On the 60° climb of our chip conveyor the belt's two side chains run on flat tracks along the casing walls, up on one run and down on the other. Nothing yet stops them wandering sideways, for instance when the belt is tensioned unevenly. Design the piece that does, one for each chain on each run: 800 a year.

Measured from the belt's middle, the wall's inner face is at 283 mm and the chain's outer link plates at 271.85. Measured from the track, the plates' lower edges are 2.1 mm up. Pins, washers and split pins stick out beyond the plates to 279 mm, and come down to 4.3 mm above the track.

Both tracks are straight between heights of 432 and 1,243 mm above the floor, and the chains enter from unguided bends. The belt moves at 46 mm/s, and backward to clear a jam. Expect coolant and fine steel chips.

What is needed is a low kerb between the link plates and the wall. I use cold-drawn 10 × 4 mm flat bar in S355, since the plates rub along it, and saw it to 880 mm. The straight track is (1,243 − 432) / sin 60° = 936 mm long, so the bar needs no bending.

With its back on the wall, the 10 mm width puts the working edge at 273 mm, which gives the chain 1.15 mm of play. The 4 mm height overlaps the link plates by 1.9 mm and still passes under the split pins; a 5 mm bar would hit them. The gap is only 0.3 mm, so the bar must be cold-drawn, which is never over its nominal thickness; hot-rolled flat may be 0.5 mm over, and would hit them too.

Each end is cut back at 30° over 17 mm. A chain that arrives off line is then eased across instead of catching a square end. Both ends have this lead because the belt also runs backward. The piece is symmetrical, so one form serves all four places.

The part in OpenSCAD (millimetres):

```openscad
// Incline side guide. Its back lies against the wall's inner face, at x = 0, and its underside on the track, at z = 0; y runs along the track from the bar's middle.

$fn = 96;

// strips on the rails keep the chains in line; their ends lead in at that angle
SIDE_GUIDE_W = 10;
SIDE_GUIDE_T = 4;
SIDE_GUIDE_LEAD = 30;
INCLINE_GUIDE_L = 880;

module guide(length) {
    lead = SIDE_GUIDE_W / tan(SIDE_GUIDE_LEAD);
    linear_extrude(SIDE_GUIDE_T)
        polygon([
            [0, -length / 2],
            [0, length / 2],
            [-SIDE_GUIDE_W, length / 2 - lead],
            [-SIDE_GUIDE_W, lead - length / 2]
        ]);
}

guide(INCLINE_GUIDE_L);
```
